Each arm of our folding drone hinges at the hub, and this part is the fixed half of that hinge. It stands between two hub plates and also holds them apart.

Datum is the pivot axis, x outward, z up. The plates' inner faces are at z = -10 and +22, their edges at x = -11. M3 screws reach 6 mm into your part: four through the top plate, at x = -15 and -38, y = ±10.5, and three through the bottom plate, at x = -18, y = ±10.5 and at x = -38, y = 0. The arm's two cheeks turn outside your part, inner faces 28 mm apart, on steel studs with 6.02 mm shanks, 9 mm long. The arm's root clamp has a flat rear face 9 mm from the pivot, from 10 below to 22 above it. It swings from 2 degrees up to 88 down.

A 4.95 mm latch bar with a 7 mm middle, 20.8 long, lies across at z = 15 and is pushed down 5 mm by a finger. Under it are a 4.4 mm spring, standing at z = 0, and a 2.5 mm guide pin. Thrust gives 7.5 N m, which must not pass through the latch. 240 a year, outdoors.

Thrust turns the arm upward, so the fork meets the root clamp's flat face with two pads, 11 to 20 mm above the pivot and tilted 2 degrees to match. Then 7.5 N m / 15.5 mm = 480 N acts on 2 x 3 x 9 mm, or 9 MPa. Below the pads a 7.5 mm nose radius lets the clamp swing past with 1.5 mm to spare.

The body is 32 mm tall to fill the gap between the plates, and 27 mm wide to run between the cheeks. A 15 mm channel and side windows lighten it, leaving 6 mm walls for the M3 threads.

The ears stand 21 mm apart, which guides the bar's middle and gives the finger room. Their 5 mm slots are open at the top, so the bar drops in on its spring. The stud seats are 6.00 mm for a press fit.

It is milled from 7075-T6 bar. The seats are plugged for anodising, to keep their size.

The model, in build123d:

```python
"""Hinge fork."""

import math
from build123d import *

M3 = 3
TAP_HOLE = 8  # depth of the blind M3 holes
EDGE = 0.3
HUB_GAP = 32
DIHEDRAL = 2
PIVOT_H = 10
FORK_BACK, FORK_W, FORK_NOSE, FORK_CHANNEL, FORK_EARS, FORK_FLOOR = 42, 27, 7.5, 15, 21, 2
FORK_HEEL = 13.5
FORK_RELIEF = (9, 5, 3.5)
CHANNEL_END, STOP_ZS = (6, 6), (11, 20)  # where the channel ends, and its corner; the pads on the ears that take the thrust
FORK_WINDOW_AT, FORK_WINDOW = (-26.5, 9.5), (16, 17, 5.5)  # lightening window
FORK_TOP_SCREWS = ((-15, 10.5), (-15, -10.5), (-38, 10.5), (-38, -10.5))
FORK_BOTTOM_SCREWS = ((-18, 10.5), (-18, -10.5), (-38, 0))
PIN_D = 5
STUD_D = 6
STUD_SEAT = 10
LATCH_R = 15
LATCH_PUSH = 5
GUIDE_HOLE = 2.6
SPRING_POCKET = 5
CLAMP_T = 6
ROOT_CLAMPS = (12, 31)
TUBE_START = ROOT_CLAMPS[0] - CLAMP_T / 2
BOTTOM = (Align.CENTER, Align.CENTER, Align.MIN)
TOP = (Align.CENTER, Align.CENTER, Align.MAX)
SIDES = (1, -1)


def polar(r, angle):
    return r * math.cos(math.radians(angle)), r * math.sin(math.radians(angle))


def fork_profile():
    """The fork from the side, about its pivot. The arm's root clamp swings round the nose, and lands flat on the pads above it."""
    top, bottom = HUB_GAP - PIVOT_H, -PIVOT_H
    low, high = [Vector(TUBE_START, z).rotate(Axis.Z, DIHEDRAL) for z in STOP_ZS]
    toe = polar(FORK_NOSE, math.degrees(math.atan2(low.Y, low.X) - math.acos(FORK_NOSE / low.length)))
    with BuildSketch() as profile:
        with BuildLine():
            Polyline((0, -FORK_NOSE), (-FORK_HEEL + 4.5, -FORK_NOSE))
            TangentArc((-FORK_HEEL + 4.5, -FORK_NOSE), (-FORK_HEEL, bottom), tangent=(-1, 0))
            Polyline((-FORK_HEEL, bottom), (-FORK_BACK, bottom), (-FORK_BACK, top), (FORK_NOSE - 1, top), high, low, toe)
            TangentArc((0, -FORK_NOSE), toe, tangent=(1, 0))
        make_face()
    return profile.sketch


def latch_slot():
    """In each ear; open at the top, with a flared mouth, so that the bar is lowered on to its spring."""
    top, bottom = HUB_GAP - PIVOT_H + 1.5, LATCH_R - LATCH_PUSH
    with BuildSketch() as slot:
        with Locations((0, (top + bottom) / 2)):
            SlotCenterToCenter(top - bottom, PIN_D, rotation=90)
        with Locations((0, top)):
            Circle(PIN_D / 2 + 1)
    return slot.sketch


top = HUB_GAP - PIVOT_H
with BuildPart() as fork:
    with BuildSketch(Plane.XZ):
        add(fork_profile())
        add(latch_slot(), mode=Mode.SUBTRACT)
        with Locations(FORK_WINDOW_AT):
            RectangleRounded(*FORK_WINDOW, mode=Mode.SUBTRACT)
    extrude(amount=FORK_W / 2, both=True)
    with BuildSketch(Plane.XY.offset(-FORK_FLOOR)):
        with Locations((-CHANNEL_END[0], 0)):
            RectangleRounded(2 * FORK_BACK, FORK_CHANNEL, CHANNEL_END[1], align=(Align.MAX, Align.CENTER))
    extrude(amount=HUB_GAP, mode=Mode.SUBTRACT)
    with BuildSketch(Plane.XY.offset(FORK_RELIEF[1])):  # finger room between the ears
        with Locations((FORK_RELIEF[0], 0)):
            RectangleRounded(4 * FORK_RELIEF[0], FORK_EARS, FORK_RELIEF[2])
    extrude(amount=top, mode=Mode.SUBTRACT)
    for side in SIDES:  # seats of the pivot studs
        with Locations(Plane((0, side * FORK_W / 2, 0), z_dir=(0, side, 0))):
            CounterSinkHole(STUD_D / 2, STUD_D / 2 + EDGE, STUD_SEAT, 90)
    Cylinder(SPRING_POCKET / 2, top, align=BOTTOM, mode=Mode.SUBTRACT)
    CounterSinkHole(GUIDE_HOLE / 2, GUIDE_HOLE / 2 + EDGE, PIVOT_H, 118)
    with Locations(*[(u, v, top) for u, v in FORK_TOP_SCREWS]):
        Cylinder(M3 / 2, TAP_HOLE, align=TOP, mode=Mode.SUBTRACT)
    for u, v in FORK_BOTTOM_SCREWS:
        with Locations((u, v, -PIVOT_H)):
            Cylinder(M3 / 2, TAP_HOLE if v else PIVOT_H, align=BOTTOM, mode=Mode.SUBTRACT)

result = fork.part
```
